Students swap small sensors on a rover and mustn't drill its frame. Each side of the frame needs a seat that grips the rail and can be taken off.

- Rail: tube 30 mm deep and 50 mm high, powder-coated.
- A flat lid closes the seat from outside and lies on the rail's outer face. It is held by 2.9 mm tapping screws that reach 10 mm past that face.
- Sensor foot: 3 mm thick, two holes 48 mm apart, 19 mm in from the rail's outer face. Its 2.9 x 13 mm screws come from above.
- Sensors with their brackets weigh under 0.5 kg.
- Room: 40 mm inwards from the rail's outer face; along the rail, 99 mm either way from the sensor's middle. Inwards it ends at a deck (front and rear) or, 1 mm further in, at the electronics tray (left and right). These are screwed in after the seats.
- Indoor use. Four a year.

A box open towards the outside slips over the rail from within and is closed by the lid. At four a year it is printed in PETG, lying on its inboard wall, so its open side faces up.

To pass the rail, the box must move 29.4 mm inwards, and a deck in place leaves it 1 mm, the tray 2 mm. So it goes on before them, and comes off only when the deck or tray beside it has been taken out. A sensor is swapped from above with the box in place.

It measures 196 x 38.4 x 72 mm with 3 mm walls. The rail's opening has 0.4 mm play above and below, for the coat. Only the end walls touch the rail's back. The front edge stands 0.6 mm behind the rail's outer face, so the lid meets the rail first and the six screws clamp the tube instead of just closing a box.

Solid blocks above and below the rail take those screws. Two more ribs, 48 mm apart, stand under the sensor. With the top wall they are 12.6 mm high, enough for the 10 mm of screw that passes its foot.

The model, in build123d:

```python
"""Orange housing."""

from build123d import *

RAIL_W, RAIL_H, RAIL_Z = 30, 50, 290
WALL = 3
ORANGE_L = 196
SLEEVE_H = 72
SLEEVE_D = 39
SLEEVE_Z = 281
SLEEVE_SCREW_IN, SLEEVE_SEAT_X, SLEEVE_SEAT_Y, SLEEVE_PLAY = 4.5, 24, 19, 0.4
SLEEVE_NIP = 0.6  # the lid lies on the rail before it meets the housing
LOW = (Align.CENTER, Align.CENTER, Align.MIN)
CUT = Mode.SUBTRACT
PILOT = {2.9: 2.3, 3.5: 2.8, 4.2: 3.3}


def block(x0, x1, y0, y1, z0, z1, mode=Mode.ADD):
    """A box between two corners, in the part that is being built."""
    with Locations(((x0 + x1) / 2, (y0 + y1) / 2, (z0 + z1) / 2)):
        Box(abs(x1 - x0), abs(y1 - y0), abs(z1 - z0), mode=mode)


def rounds(points, d, z0, z1, mode=CUT):
    """Upright holes, or with Mode.ADD bosses, from z0 to z1."""
    with Locations(*[(x, y, min(z0, z1)) for x, y in points]):
        Cylinder(d / 2, abs(z1 - z0), align=LOW, mode=mode)


def sleeve_screws(length):
    return [(x * (length / 2 - 10), z) for x in (-1, 0, 1) for z in (SLEEVE_SCREW_IN, SLEEVE_H - SLEEVE_SCREW_IN)]


length = ORANGE_L
seat = True

low, high = RAIL_Z - SLEEVE_Z - SLEEVE_PLAY, RAIL_Z + RAIL_H - SLEEVE_Z + SLEEVE_PLAY
with BuildPart() as box:
    block(-length / 2, length / 2, 0, SLEEVE_D, 0, SLEEVE_H)
    fillet(box.edges().filter_by(Axis.Y), 3)
    chamfer(box.edges().group_by(Axis.Y)[-1], 1)
    block(WALL - length / 2, length / 2 - WALL, 0, SLEEVE_D - WALL, WALL, SLEEVE_H - WALL, CUT)
    for x, z in sleeve_screws(length):
        block(x - 4.5, x + 4.5, 0, SLEEVE_D - WALL, *((WALL, low) if z < low else (high, SLEEVE_H - WALL)))
    if seat:  # ribs under the sensor's foot
        for s in (-1, 1):
            block(s * SLEEVE_SEAT_X - 4.5, s * SLEEVE_SEAT_X + 4.5, 0, SLEEVE_D - WALL, high, SLEEVE_H - WALL)
        rounds([(s * SLEEVE_SEAT_X, SLEEVE_SEAT_Y) for s in (-1, 1)], PILOT[2.9], high, SLEEVE_H)
    block(-length / 2, length / 2, 0, RAIL_W, low, high, CUT)
    block(-length / 2, length / 2, 0, SLEEVE_NIP, 0, SLEEVE_H, CUT)
    with BuildSketch(Plane.XZ):
        with Locations(*sleeve_screws(length)):
            Circle(PILOT[2.9] / 2)
    extrude(amount=-13, mode=CUT)

result = box.part
```
